We need the piece that ties a small robot's two trunk frames together above the hips and carries the tray of its 120 g battery. 600 a year, for dry rooms.

Datum: the middle of the face on which the tray rests; x across, y to the rear, z up.
- The frames' inner faces are at y = -20.85 and +20.85. M2 screws come through the front one at x = ±9.5 and through the rear one at x = ±3, all at z = -6.3.
- A door closes each flank, its inner face at x = ±43.5. Its M2 screws are at z = -6.3, at y = 11 and -4 on the left (+x), and y = -11 and 4 on the right.
- Two M2 screws hold the tray, at x = ±10, y = -5.
- Below, two hip servos turn about axes along y at x = ±26.5, z = -15.9. Their upper ends sweep a radius of 12.6 mm. Each carries a guard on its outer side, which swings up as the leg rolls outward; at the full 70° its edge comes up to z = -9.8, at x = ±43.6.

The right door is opened often, and the robot falls over often.

Ten screws arrive from five directions round one flat floor, which suggests a sheet with flanges turned down. I laser-cut it from 1.52 mm 5052-H32 aluminium and bend it on a brake; 600 a year wouldn't repay a stamping die.

The sheet is thinner than an M2 screw's diameter, so tapped threads would strip early, above all at the right door. Each screw gets a steel nut pressed into the sheet instead. The press needs a straight way to every nut, so none may face another. The front has two narrow tabs, 6.2 mm wide, and the punch reaches the rear tab's nuts between them. Each door flange has a 5.4 mm gap opposite a nut of the other.

The eight holes in the flanges begin only 1.5 mm from the bends, where the brake draws them oval, and the nuts need them round. So these are laser-cut at 3 mm, and reamed to 3.6 mm after bending.

The underside is at z = -1.52, and the servos sweep up to -15.9 + 12.6 = -3.3, which leaves 1.8 mm. The front tabs end at x = 12.6, and the sweep begins at 13.9. The door flanges end at z = -9.4, only 0.4 mm above the guards at full roll, so they can't be made longer.

The model, in FreeCAD:

```python
"""Pelvis plate. Ties the frames together above the hips, and carries the battery. Its underside is z = 0. No two of its nuts face each other."""

import FreeCAD as App
import Part
from FreeCAD import Vector

T = 1.52
BEND_R = T
CORNER = T + BEND_R  # from a bend's outer face to the flat
EDGE_R = 1.5
CLINCH_HOLE = 3.6
NUT_LAND, PUNCH_WAY = 3.1, 5.4  # from a clinch nut's axis to an edge; the gap by which the press reaches it through the flange opposite
CASE_H = 34
HORN_GAP, IDLER_GAP = 4.6, 3.1
HALF = (HORN_GAP + CASE_H + IDLER_GAP) / 2  # from the middle to a frame's inner face
PELVIS_Z, PELVIS_SCREW_Z, PELVIS_FRONT_X, PELVIS_REAR_X = 224.2, 217.9, 9.5, 3
CELL_D = 17
CELLS = 5
PAD_T = 3
PAD_SQUEEZE = 1
DOOR_X = (CELLS * CELL_D + PAD_T - PAD_SQUEEZE) / 2
DOOR_HOLES = [(11, 0), (-4, 0)]
HOLDER_SCREWS = [(side * 10, -5) for side in (1, -1)]


def bend(length):
    """Bends the sheet down along an edge that is centred on the origin: x along the edge, y away from the sheet."""
    a, b, up = Vector(-length / 2, 0, 0), Vector(length / 2, 0, 0), Vector(0, 0, T)
    section = Part.Face(Part.makePolygon([a, b, b + up, a + up, a]))
    return section.revolve(Vector(0, 0, -BEND_R), Vector(-1, 0, 0), 90)


def nut_flange(x, y, turn, length, drop, nuts, gaps):
    """A bend and its flange at the edge's middle (x, y), turned about z, with clinch nuts drop from its bend,
    and gaps through which the press reaches the nuts opposite."""
    nut_z = -BEND_R - drop
    low = nut_z - NUT_LAND
    flange = Part.makeBox(length, T, drop + NUT_LAND, Vector(-length / 2, BEND_R, low))
    corners = [e for e in flange.Edges if abs(e.Length - T) < 1e-6 and abs(e.CenterOfMass.z - low) < 1e-6]
    flange = flange.makeFillet(EDGE_R, corners)
    for u in nuts:
        flange = flange.cut(Part.makeCylinder(CLINCH_HOLE / 2, T, Vector(u, BEND_R, nut_z), Vector(0, 1, 0)))
    for u in gaps:
        slot = Part.makeCylinder(PUNCH_WAY / 2, T, Vector(u, BEND_R, nut_z), Vector(0, 1, 0))
        slot = slot.fuse(Part.makeBox(PUNCH_WAY, T, 2 * NUT_LAND, Vector(u - PUNCH_WAY / 2, BEND_R, nut_z - 2 * NUT_LAND)))
        flange = flange.cut(slot)
    flange = bend(length).fuse(flange)
    flange.Placement = App.Placement(Vector(x, y, 0), App.Rotation(Vector(0, 0, 1), turn))
    return flange


end, flat, drop = DOOR_X - CORNER, HALF - CORNER, PELVIS_Z - CORNER - PELVIS_SCREW_Z
(first, _), (second, _) = DOOR_HOLES
lug, middle = (first - second) / 2 + NUT_LAND, (first + second) / 2

plate = Part.makeBox(2 * end, 2 * flat, T, Vector(-end, -flat, 0))
plate = plate.makeFillet(EDGE_R, [e for e in plate.Edges if abs(e.Length - T) < 1e-6])
for x, y in HOLDER_SCREWS:
    plate = plate.cut(Part.makeCylinder(CLINCH_HOLE / 2, T, Vector(x, y, 0)))

flanges = []
for side in (1, -1):
    flanges.append(nut_flange(side * end, side * middle, -side * 90, 2 * lug, drop, [middle - first, middle - second], [middle + second]))
    flanges.append(nut_flange(side * PELVIS_FRONT_X, -flat, 180, 2 * NUT_LAND, drop, [0], []))
tab = PELVIS_REAR_X + NUT_LAND
flanges.append(nut_flange(0, flat, 0, 2 * tab, drop, [PELVIS_REAR_X, -PELVIS_REAR_X], []))

result = plate.multiFuse(flanges).removeSplitter()
Part.show(result)
```
